The first gear of a miniature servo sits on the motor's shaft, which reverses constantly and reaches 34,000 rpm.

- Shaft: plain, 1.0 mm across, ending 2.2 mm above the motor's face. A nose round it takes the first 0.6 mm.
- Mating wheel: hardened steel, 45 teeth, module 0.2, 20 degrees, profile shift -0.4, 0.6 mm wide, underside 1.05 mm above the motor's face. Its axis is 5.5 mm from the shaft. The backlash is already taken off this wheel.
- Reduction: 4.5 to 1.
- Stall torque: 2.1 mN m, which must not slip on the shaft.
- With the gear fitted, the motor's shaft is passed through a 3.0 mm hole.
- Light grease; 30,000 a year.

The reduction gives 10 teeth. A shift of +0.4 cancels the wheel's -0.4, so the centres stay at 5.5 mm, and it thickens the small teeth at their roots. The tips measure 2.54 mm and pass the 3.0 mm hole.

Stall puts 2.1 mN m / 1.0 mm = 2.1 N on a tooth. Over the wheel's 0.6 mm width, with a form factor of about 0.4, that is 44 MPa. Steel left soft carries this, and skipping the hardening keeps the sized bore true. Wear against the harder wheel remains to be tested.

The bore is 0.985 mm for a heavy press on the plain shaft. The root is 1.66 mm, so 0.34 mm of wall must hold the grip. The press stretches the bore by 0.015 / 0.985 = 1.5%, and soft steel yields at about 0.2%, so the wall yields right through. With a yield point of 400 MPa it still presses on the shaft with about 400 x ln(1.66 / 1.0) = 200 MPa; at a friction of 0.1, over the 1.3 mm above the countersink, that holds about 40 mN m against the 2.1 mN m of stall. This grip, and whether the wall stretches so far without a crack, remain to be tested. A length of 1.4 mm uses most of the free shaft for that grip, covers the wheel with room at both ends and stays 0.2 mm off the nose. A countersink starts the shaft. Teeth this fine are metal injection moulded in 42CrMo4.

The model, in OpenSCAD:

```openscad
// Motor pinion. z = 0 is its lower end, with the countersink; fitted flush with the shaft's end, it stands 0.8 mm above the motor's face.

$fn = 96;
eps = 0.01;

// Gear
teeth = 10;
tooth_module = 0.2;
shift = 0.4;
width = 1.4;
addendum = 0.95;
backlash = 0;

PRESSURE_ANGLE = 20;
DEDENDUM = 1.25;
ROOT_ROUND = 0.4;
BREAK = 0.1;

tip_d = tooth_module * (teeth + 2 * (shift + addendum));
root_d = tooth_module * (teeth + 2 * (shift - DEDENDUM));

MOTOR_SHAFT_D = 1.0;
PINION_GRIP = 0.015;
bore = MOTOR_SHAFT_D - PINION_GRIP;

arc_steps = 16;

function polar(radius, angle) = radius * [cos(angle), sin(angle)];

function centre(a, b, c) =
    let (u = b - a, v = c - a)
    a + [v.y * (u * u) - u.y * (v * v), u.x * (v * v) - v.x * (u * u)] / (2 * cross(u, v));

function turn(u, v) = atan2(cross(u, v), u * v);

// Arc from p[0] through p[1] to p[2], without its last point
function arc(p) =
    let (
        m = centre(p[0], p[1], p[2]),
        u = p[0] - m,
        start = atan2(u.y, u.x),
        sweep = turn(u, p[1] - m) + turn(p[1] - m, p[2] - m)
    )
    [for (i = [0 : arc_steps - 1]) m + polar(norm(u), start + sweep * i / arc_steps)];

// Involute teeth with full round roots, the first on +x.
module tooth_outline() {
    alpha = PRESSURE_ANGLE;
    pitch_r = tooth_module * teeth / 2;
    base_r = pitch_r * cos(alpha);
    root_r = root_d / 2;
    tip_r = tip_d / 2;
    start_r = max(base_r, root_r + tooth_module * ROOT_ROUND);
    middle_r = (start_r + tip_r) / 2;
    thickness = tooth_module * (PI / 2 + 2 * shift * tan(alpha)) - backlash;

    function half_angle(radius) =
        let (roll = acos(min(base_r / radius, 1)))
        (thickness / (2 * pitch_r) + tan(alpha) - tan(roll)) * 180 / PI - alpha + roll;

    step = 360 / teeth;

    polygon([
        for (k = [0 : teeth - 1])
            let (
                middle = k * step,
                rising = [for (r = [start_r, middle_r, tip_r]) polar(r, middle - half_angle(r))],
                falling = [for (r = [tip_r, middle_r, start_r]) polar(r, middle + half_angle(r))],
                root = [
                    falling[2],
                    polar(root_r, middle + step / 2),
                    polar(start_r, middle + step - half_angle(start_r))
                ]
            )
            each concat(arc(rising), [rising[2]], arc(falling), arc(root))
    ]);
}

difference() {
    linear_extrude(width) tooth_outline();

    translate([0, 0, -eps])
        cylinder(h = width + 2 * eps, d = bore);

    // Countersink
    translate([0, 0, -eps])
        cylinder(h = BREAK + 2 * eps, r1 = bore / 2 + BREAK + eps, r2 = bore / 2 - eps);
}
```
